Design the lower half of a child's leash handle, which meets a cover 35 mm wide and 52 mm long, with 12 mm corners, on a flat parting. From the middle of that parting: the cover's screw posts, 4.7 mm thick with 1.9 mm pilots, reach 1.05 mm down at 7 mm to each side and 18 mm ahead, and on the centre line 19.5 mm behind, where the last one carries a loop's flat eye, 2.1 mm thick and centred on the parting, whose 4.2 mm strands leave sideways; a circuit board of 24 × 18 mm has its underside 0.8 mm down and 2.7 mm holes 8.5 mm to each side; and a 2.8 mm cord enters at the front, held by a 7 mm knot that may be pulled with 90 N. It must be pleasant to grip, and 100,000 are needed a year.

A small hand closes round this half, so it is a smooth shell, 9.5 mm deep with its lower edge rounded by 7 mm. Moulded ABS gives that surface along with all the seats. The wall is 1.6 mm.

Three screw posts stand under the cover's. The front two have 4.9 mm bores that take the cover's posts and locate it. The rear one stops 1.05 mm below the parting, which leaves room for the loop's eye. Wells from below hide the screw heads; 1.8 mm of material lies under each head, so an 8 mm screw gets 6.2 mm of thread in the cover.

Two more posts, 4.8 mm thick at their foot, carry the board at its height. Half-round notches let the strands out at the sides and the cord at the front. The cord's notch is flared by 45° outside, so the cord bends over two blunt edges and not over a square one. The front wall takes half the knot's pull, 45 N over about 16 mm², or 2.8 MPa.

The model, in CadQuery:

```python
"""Pod base. Drawn upside down, from the parting."""

import math
import cadquery as cq

CORD_D = 2.8
WALL = 1.6
DRAFT = 0.6
LEAD_IN = 0.3
PILOT = 1.9
SCREW_HOLE = 2.6
BOSS_D = 4.8
WELL_D = 4.9
SPIGOT, HEAD_SEAT = 1, 2.8
POD_W, POD_L, POD_H, POD_CORNER, POD_EDGE = 35, 52, 19, 12, 7
POD_SCREWS = [(-7, -18), (7, -18), (0, 19.5)]
LOOP_D = 4.2
POD_BOARD_Z = 8.7
POD_BOARD_SCREW = 8.5


def peg(at, d, z0, z1, draft=DRAFT):
    """A round boss or core pin, d across at z0, which narrows toward z1."""
    start, way, high = cq.Vector(*at, z0), cq.Vector(0, 0, z1 - z0), abs(z1 - z0)
    if not draft:
        return cq.Solid.makeCylinder(d / 2, high, start, way)
    return cq.Solid.makeCone(d / 2, d / 2 - high * math.tan(math.radians(draft)), high, start, way)


def cord_way(inside, outside):
    """The cord's way through a wall, flared by 45 degrees outside so that it bends over no square edge."""
    way = math.copysign(1, outside - inside)
    r = CORD_D / 2
    return (
        cq.Workplane("YZ")
        .polyline([
            (inside, 0),
            (inside, -r),
            (outside - 0.6 * way, -r),
            (outside + 0.4 * way, -r - 1),
            (outside + 0.4 * way, 0),
        ])
        .close()
        .revolve(360, (0, 0, 0), (1, 0, 0))
    )


def pod_body(depth=0.0):
    """Half of the pod, from its parting, depth under its outer face."""
    outline = (
        cq.Sketch()
        .rect(POD_W - 2 * depth, POD_L - 2 * depth)
        .vertices()
        .fillet(POD_CORNER - depth)
    )
    return (
        cq.Workplane("XY")
        .placeSketch(outline)
        .extrude(POD_H / 2 - depth, taper=2)
        .faces(">Z")
        .edges()
        .fillet(POD_EDGE - depth)
    )


board = POD_H / 2 - POD_BOARD_Z
loop = (
    cq.Workplane(cq.Plane((-POD_W / 2 - 1, POD_SCREWS[2][1], 0), (0, 0, -1), (1, 0, 0)))
    .circle(LOOP_D / 2 + 0.1)
    .extrude(POD_W + 2)
)
base = pod_body().cut(pod_body(WALL)).cut(loop).cut(cord_way(3 - POD_L / 2, -POD_L / 2))

for at, end in zip(POD_SCREWS, (0, 0, LOOP_D / 4)):
    boss = pod_body(WALL / 2).intersect(cq.Workplane(obj=peg(at, WELL_D + 2.4, POD_H / 2, end)))
    base = base.union(boss)

# these two locate the cover
for at in POD_SCREWS[:2]:
    base = base.cut(cq.Workplane(obj=peg(at, BOSS_D + 0.1, 0, LOOP_D / 4, 0)))
    base = base.cut(cq.Workplane(obj=peg(at, BOSS_D + 0.1 + 2 * LEAD_IN, 0, LEAD_IN + 0.1, 45)))

for at in POD_SCREWS:
    base = base.cut(cq.Workplane(obj=peg(at, WELL_D + 0.2, POD_H / 2, LOOP_D / 4 + HEAD_SEAT - SPIGOT)))
    base = base.cut(cq.Workplane(obj=peg(at, SCREW_HOLE, 0, POD_H / 2, 0)))

for x in (-POD_BOARD_SCREW, POD_BOARD_SCREW):
    base = base.union(cq.Workplane(obj=peg((x, 0), BOSS_D, POD_H / 2 - WALL + 0.3, board)))
    base = base.cut(cq.Workplane(obj=peg((x, 0), PILOT, board, POD_H / 2 - WALL)))

result = base
```
